Halfway up a robot's upright battery, something must stop it from sliding or toppling when the robot is hit. The battery is 76 x 181 mm in plan, 167 mm high and weighs 5.8 kg; makes differ slightly. A strap 25 mm wide runs up the middle of its long sides and a lifting sling 20 mm wide up the middle of its short ones, each 1.2 mm thick. It must still lift straight out. Four posts with M5 threads end 87 mm above the battery's base, at ±26 mm along its short side and ±103 mm along its long side, measured from its centre. Hits reach 5 g in any level direction. Two are needed a year.

A closed ring round the battery, resting on the four posts, catches it in every level direction. At 87 mm it sits close to the battery's mid-height of 83.5 mm, so it takes nearly all of the 5.8 × 9.81 × 5 = 284 N.

The opening is 82 x 187 mm: 3 mm of play on each side, which leaves 1.8 mm past strap or sling. The ends are 19 mm wide, to hold the M5 clearance holes with 6.75 mm of metal on either side. The long sides need no holes and are only 7 mm wide. The battery meets them first through the strap, at mid-length. With their ends held by the stiffer end bars, the whole load there gives 284 × 187 / 8 = 6,640 N mm on 24.5 mm³, or 271 MPa. That is only just within the 276 MPa of 6061-T6, but it is an upper bound: at about 210 N and 200 MPa the side has bent by the strap's 1.2 mm, and the battery then bears near the side's ends too. So 3 mm plate is enough. It is laser-cut flat, with 8 mm outer corners.

The part in CadQuery (millimetres):

```python
"""Battery frame, centred on the battery, whose short side lies along x. Its underside, on z = 0, rests on the posts, 87 mm above the battery's base."""

import cadquery as cq

SHEET = 3
CLEAR = {3: 3.4, 4: 4.5, 5: 5.5, 6: 6.6, 8: 8.4}
BATTERY = (76, 181, 167)
BATTERY_POSTS = [(u, v) for u in (-26, 26) for v in (-103, 103)]
BATTERY_PLAY = 3

window = (
    cq.Workplane("XY")
    .rect(BATTERY[0] + 2 * BATTERY_PLAY, BATTERY[1] + 2 * BATTERY_PLAY)
    .extrude(SHEET)
    .edges("|Z")
    .fillet(2)
)

frame = (
    cq.Workplane("XY")
    .rect(BATTERY[0] + 20, BATTERY[1] + 44)
    .extrude(SHEET)
    .edges("|Z")
    .fillet(8)
    .cut(window)
    .cut(cq.Workplane("XY").pushPoints(BATTERY_POSTS).circle(CLEAR[5] / 2).extrude(SHEET))
)

result = frame
```
